Passengers hold travel cards to a marked pad on a robot's shoulder, and the pad carries a contactless reader, 40 × 60 × 8 mm, glued flat underneath. It closes an opening 44 mm wide and 84 mm long in plan (about 89 mm along the slope), with 5 mm corners and upright edges, in a 3 mm painted ABS deck; from the opening's centre on the deck's outer face, the deck slopes down toward the front at 18 degrees and is curved along the opening's length to a radius of 340 mm, tightening to 140 mm over the front 11 mm. Indoors, with hands leaning on it with 100 N, it must not block the reader's field, and 120 a year are wanted.

A flat reader has to sit close under a curved surface, with nothing metallic above it. PA12 does not disturb the field, and powder printing gives the deck's curve on top and a flat seat below without a tool.

The body fits the opening with 0.2 mm all round. The seat lies 7 mm below the deck's face at the centre. The curve falls away by about 3 mm toward the ends, so this depth still leaves about 5 mm of material at the front.

The top stands 1.5 mm proud, which marks the pad to the finger, and follows the deck. Around the body a lip 1.2 mm thick laps 3 mm over the deck, on a 0.3 mm bed of adhesive. The lip hides the routed edge and passes a leaning hand's force into the deck, so that the bond is mainly pressed.

The part in CadQuery (millimetres):

```python
"""Card pad. Lies on the deck by its lip, with a flat underneath for the reader.

Drawn in its place on the robot: z is up from the floor, -y is the front, and the opening's centre on the deck's outer face is at (-157, 20, 1210.3).
"""

import math
import cadquery as cq

BOND = 0.2  # bond line between cut edges
BED = 0.3  # bond line on the free side of a formed sheet
FAR = 2000  # reach of a cut that goes through everything
LEAN = 8.5
FACE_Y, FACE_Z = -118, 831  # the front face at the middle of the screen
FACE_UP = 318  # its flat length above that
CREASE_R, CREASE_TURN = 12, 26.5
DECK_ARCS = [(140, -31), (340, -36)]  # radius, turn
READER_X, READER_DEPTH = 157, 7
CARD_PAD, CARD_Y, READER_LIP = (44, 84, 5), 20, 3  # the opening, the y of its centre, and the pad's lap over the deck


def sin(degrees):
    return math.sin(math.radians(degrees))


def cos(degrees):
    return math.cos(math.radians(degrees))


def window(size, x=0, y=0, grow=0):
    """An upright prism on a rectangle of (width, height, corner radius), grown all round."""
    return (
        cq.Workplane("XY")
        .center(x, y)
        .rect(size[0] + 2 * grow, size[1] + 2 * grow)
        .extrude(FAR)
        .edges("|Z")
        .fillet(size[2] + grow)
    )


def side_arcs():
    """The arcs of the deck's side view, front to back: centre y and z, radius, first and last heading."""
    y, z = FACE_Y + FACE_UP * sin(LEAN), FACE_Z + FACE_UP * cos(LEAN)
    heading, arcs = 90 - LEAN, []
    for r, turn in [(CREASE_R, -CREASE_TURN), *DECK_ARCS]:
        cy, cz = y + r * sin(heading), z - r * cos(heading)
        arcs.append((cy, cz, r, heading, heading + turn))
        heading += turn
        y, z = cy - r * sin(heading), cz + r * cos(heading)
    return arcs[1:]  # the crease only leads to the deck


def on_deck(x, y, inset=0):
    """The plane that touches the shoulder deck over (x, y); its z points out."""
    cy, cz, r = next((cy, cz, r) for cy, cz, r, a, b in side_arcs() if y < cy - r * sin(b))
    slope = math.degrees(math.asin((cy - y) / r))
    origin = (x, y + inset * sin(slope), cz + (r - inset) * cos(slope))
    return cq.Plane(origin=origin, xDir=(1, 0, 0), normal=(0, -sin(slope), cos(slope)))


CARD_SEAT = on_deck(-READER_X, CARD_Y, READER_DEPTH)


def under_deck(inset):
    """The space below the deck's outer face, set in by inset."""
    drawn = [
        [(cy - (r - inset) * sin(h), cz + (r - inset) * cos(h)) for h in (a, (a + b) / 2, b)]
        for cy, cz, r, a, b in side_arcs()
    ]
    first, last = drawn[0][0], drawn[-1][-1]
    outline = cq.Workplane("YZ").moveTo(*first)
    for _, middle, end in drawn:
        outline = outline.threePointArc(middle, end)
    return outline.lineTo(last[0], first[1]).close().extrude(FAR, both=True)


pad = (
    window(CARD_PAD, -READER_X, CARD_Y, -BOND)
    .intersect(under_deck(-1))
    .intersect(cq.Workplane(CARD_SEAT).rect(FAR, FAR).extrude(FAR))
)
lip = (
    window(CARD_PAD, -READER_X, CARD_Y, READER_LIP)
    .intersect(under_deck(-1.5))
    .cut(under_deck(-BED))
)

result = pad.union(lip)
```
